Please design the plate that everything on our desktop hot-air engine stands on. Datum: its centre, x along the length, y across.

- Two posts on top at (-40.8, 0) and (-5.8, 0), each held by an M3 screw from below.
- A motor strap 0.6 mm thick, with M4 x 6 screws from above at (-50.8, -18) and (4.2, -18).
- A round plate, 44 mm across and 1.9 mm thick, centred at (50.5, 14), with M3 x 6 screws from above at (50.5, -4.7) and (50.5, 32.7).
- Four adhesive feet, 12.7 mm square and 5.8 mm high, centred at (±62, ±27). No screw may reach the bench.

The rest of the engine weighs about 370 g and the whole may weigh 600 g. Spilt alcohol and warm hands are normal. Keep within 160 x 85 mm. We need 3,000 a year.

The plate must carry threads for four screws, resist alcohol and stay under 230 g. I use stainless 304 sheet, 1.9 mm thick, laser-cut and tumbled. At 145 x 75 mm it weighs about 0.16 kg, which keeps the engine's weight low down; 3 mm sheet would weigh 0.26 kg and break the limit.

The length follows from the round plate, whose edge reaches x = 72.5. The feet then sit 4.15 mm inside every edge. Corners are rounded to 6 mm.

The post holes are 3.4 mm clearance holes. The strap and round-plate holes are tapped M4 and M3 in a jig, so no nuts are needed underneath. The M4 thread has 1.9/0.7 = 2.7 pitches, enough to hold a light strap but not to be overtightened. Its screws end 3.5 mm below the plate, 2.3 mm clear of the bench.

The part in FreeCAD (millimetres):

```python
"""Base."""

import FreeCAD as App
import Part
from FreeCAD import Vector

CLEAR = {2.5: 2.8, 3: 3.4, 4: 4.5}
PLATE_T = 1.9
BASE_L, BASE_R = 145, 6
BASE_W = 75
STAND_X = -23.3
LOWER_PITCH = 35
FRAME_T = 9
FLAT = 9.5
STRAP_PITCH = 55
STRAP_Y = -18
BURNER_X = 50.5
BURNER_PITCH = 37.4
AXIS_Y = FRAME_T / 2 + FLAT


def pair(pitch, middle=0):
    return middle - pitch / 2, middle + pitch / 2


LOWER_AT = [(x, 0) for x in pair(LOWER_PITCH, STAND_X)]
STRAP_AT = [(x, STRAP_Y) for x in pair(STRAP_PITCH, STAND_X)]
BURNER_AT = [(BURNER_X, y) for y in pair(BURNER_PITCH, AXIS_Y)]

base = Part.makeBox(BASE_L, BASE_W, PLATE_T, Vector(-BASE_L / 2, -BASE_W / 2, 0))
upright = [e for e in base.Edges if abs(e.tangentAt(e.FirstParameter).z) > 0.99]
base = base.makeFillet(BASE_R, upright)
for places, d in ((LOWER_AT, CLEAR[3]), (STRAP_AT, 4), (BURNER_AT, 3)):
    for x, y in places:
        base = base.cut(Part.makeCylinder(d / 2, PLATE_T, Vector(x, y, 0)))

result = base
Part.show(result)
```
